- One sheet of a linear motor's iron core, stacked 28 mm deep. 22,400 a year.
- Heights are from the tooth tips, lengths from the core's middle.
- The core faces magnets at 12 mm pitch and passes them at 2 m/s. Six teeth at 14 mm pitch carry coils on bobbins 13.5 mm wide, whose bores are 5.2 mm wide at the tightest and which reach from 0.8 to 16 mm up.
- The back lies against the carriage, 25 mm up. Two T-shaped bars at ±21 mm draw it there: neck 8 mm wide, foot 12 x 2.8 mm, with the foot's shoulders 22.5 mm up. The magnets pull the core down with 360 N.
- There is room for 46 mm either side of the middle.
- The core should pass the magnets smoothly, with little force ripple.

At 2 m/s the field alternates at 2/0.024 = 83 Hz, which ordinary 0.5 mm electrical steel handles with little loss. The quantity pays for a die that blanks each sheet in one stroke. The strip carries bonding varnish, which insulates the sheets and glues the stack.

Teeth are 5 mm wide and 16 mm long, with straight sides so that wound bobbins slide on. The back is 9 mm high. Both T-slots sit above a tooth and leave 3.4 mm of back there, more than half the tooth's width, for flux that turns both ways. They have 0.3 mm of play.

A core that ends abruptly jerks as it passes each magnet. So an unwound tooth, 2.5 mm wide, closes each end and stands 3 mm back from the tips. I estimate 4 N of ripple with it, still to be tested. The core is 90 mm long, and all corners are rounded to 0.25 mm.

The part in build123d (millimetres):

```python
"""Lamination. Drawn lying flat, tooth tips on y = 0."""

from build123d import *

STANDING = (Align.CENTER, Align.MIN)
CORE_L = 90
CORE_H = 25
TOOTH_H = 16
TOOTH_W = 5
TEETH, SLOT_PITCH = 6, 14
END_TOOTH_W, END_TOOTH_LIFT = 2.5, 3  # the unwound end teeth stand back, which by estimate keeps the cogging force to 4 N
WINDOW_L = CORE_L - 2 * END_TOOTH_W
LAMINATION_T = 0.5
LAMINATION_R = 0.25
MOTOR_HOLES = (3 * SLOT_PITCH, 14)
BAR_NECK = 8
BAR_FOOT = 12
BAR_FOOT_H = 2.8
BAR_LIP = 2.5
BAR_PLAY = 0.3


def row(count, pitch):
    """Evenly spaced places about zero."""
    return [(k - (count - 1) / 2) * pitch for k in range(count)]


def grid(xs, ys):
    return [(x, y) for x in xs for y in ys]


with BuildPart() as lamination:
    with BuildSketch() as comb:
        with Locations((0, END_TOOTH_LIFT)):
            Rectangle(CORE_L, CORE_H - END_TOOTH_LIFT, align=STANDING)
        Rectangle(WINDOW_L, TOOTH_H, align=STANDING, mode=Mode.SUBTRACT)
        with GridLocations(SLOT_PITCH, 0, TEETH, 1):
            Rectangle(TOOTH_W, TOOTH_H, align=STANDING)
        with Locations(*grid(row(2, MOTOR_HOLES[0]), [CORE_H - BAR_LIP])):
            Rectangle(BAR_NECK + BAR_PLAY, BAR_LIP, align=STANDING, mode=Mode.SUBTRACT)
            Rectangle(BAR_FOOT + 2 * BAR_PLAY, BAR_FOOT_H + BAR_PLAY, align=(Align.CENTER, Align.MAX), mode=Mode.SUBTRACT)
        fillet(comb.vertices(), LAMINATION_R)
    extrude(amount=LAMINATION_T)

result = lamination.part
```
